Design the upright for the front corners of a mobile robot's welded steel chassis, 120 a year. It stands on a lengthwise rail 40 mm wide. A 40 mm square cross tie butts against its inner face with the tops level, and the heads of nuts set in that tie stand 1 mm proud, below a thin cover floor whose underside is 331.5 mm above the rail. The side cover's inner face is 21 mm outboard of the rail's centreline, and its M4 screw enters the post 321 mm above the rail. No deck load comes down here, but someone may lean on the covers with 300 N at the top.

With no deck load to carry, leaning decides the strength: 300 N × 0.33 m is 99 N m at the foot. If one post takes it all, a 40 x 40 x 2 tube sees 29 MPa. A lighter tube would do for strength, but 40 mm matches the rail below and gives the tie a full face to weld to.

The post is S235 box tube, sawn square to 330.5 mm. That leaves 1 mm under the cover floor for the nut heads on the tie. Its outer face is also 1 mm short of the side cover, for the head of its own rivet nut.

That nut sits in a 6 mm hole in the outer wall, 9.5 mm below the top end. Its head is 9 mm across, so it still bears on the wall all round.

CAD program (build123d, mm):

```python
"""Front post, drawn lying down: x runs up from the top of the rail, and z points outboard to the side cover."""

from types import SimpleNamespace as Sizes
from build123d import *

SKIN = 1.5
PANEL_SCREW_Z = 533
LOW_GROOVE = (70, 108)
SLOT = (545, 596)
FLOOR_TOP = LOW_GROOVE[1]
BOX = 40
BOX_WALL = 2
RIVET_NUT = {4: Sizes(hole=6, head=9, proud=1, depth=10, thread=4.5, neck=4.7, grams=1.4),
             6: Sizes(hole=9, head=13, proud=1.5, depth=14, thread=6.5, neck=7.2, grams=4.3)}
RAIL_LIFT = 64
RAIL_TOP = FLOOR_TOP + RAIL_LIFT + BOX
FRONT_POST_TOP = SLOT[0] - SKIN - RIVET_NUT[4].proud
CUT = Mode.SUBTRACT


def outline(corners):
    """A face through corners (x, y) or (x, y, radius)."""
    with BuildSketch(mode=Mode.PRIVATE) as sketch:
        Polygon(*[c[:2] for c in corners], align=None)
        for c in corners:
            if len(c) > 2:
                fillet(sketch.vertices().sort_by_distance((c[0], c[1], 0))[0], c[2])
    face = sketch.face()
    return face if face.normal_at().Z > 0 else -face


def turned(corners):
    """A half section (radius, z) revolved about z."""
    with BuildPart(mode=Mode.PRIVATE) as part:
        revolve(Plane.XZ * outline(corners), Axis.Z)
    return part.part


def ring(outer, bore, z0, z1):
    return turned([(bore / 2, z0), (outer / 2, z0), (outer / 2, z1), (bore / 2, z1)])


def at_places(shape, places):
    return [(p if isinstance(p, Location) else Pos(*p)) * shape for p in places]


def bores(places, d, depth):
    """Plain holes, down from each place."""
    return at_places(ring(d, 0, -depth, 0), places)


a = 0
b = FRONT_POST_TOP - RAIL_TOP
holes = [(PANEL_SCREW_Z - RAIL_TOP, 0)]
d = RIVET_NUT[4].hole
h = BOX
wall = BOX_WALL

with BuildPart(mode=Mode.PRIVATE) as tube:
    with BuildSketch(Plane.YZ.offset(a)):
        RectangleRounded(BOX, h, 2 * wall)
        RectangleRounded(BOX - 2 * wall, h - 2 * wall, wall, mode=CUT)
    extrude(amount=b - a)
    add(bores([(x, y, h / 2) for x, y in holes], d, wall), mode=CUT)

result = tube.part
```
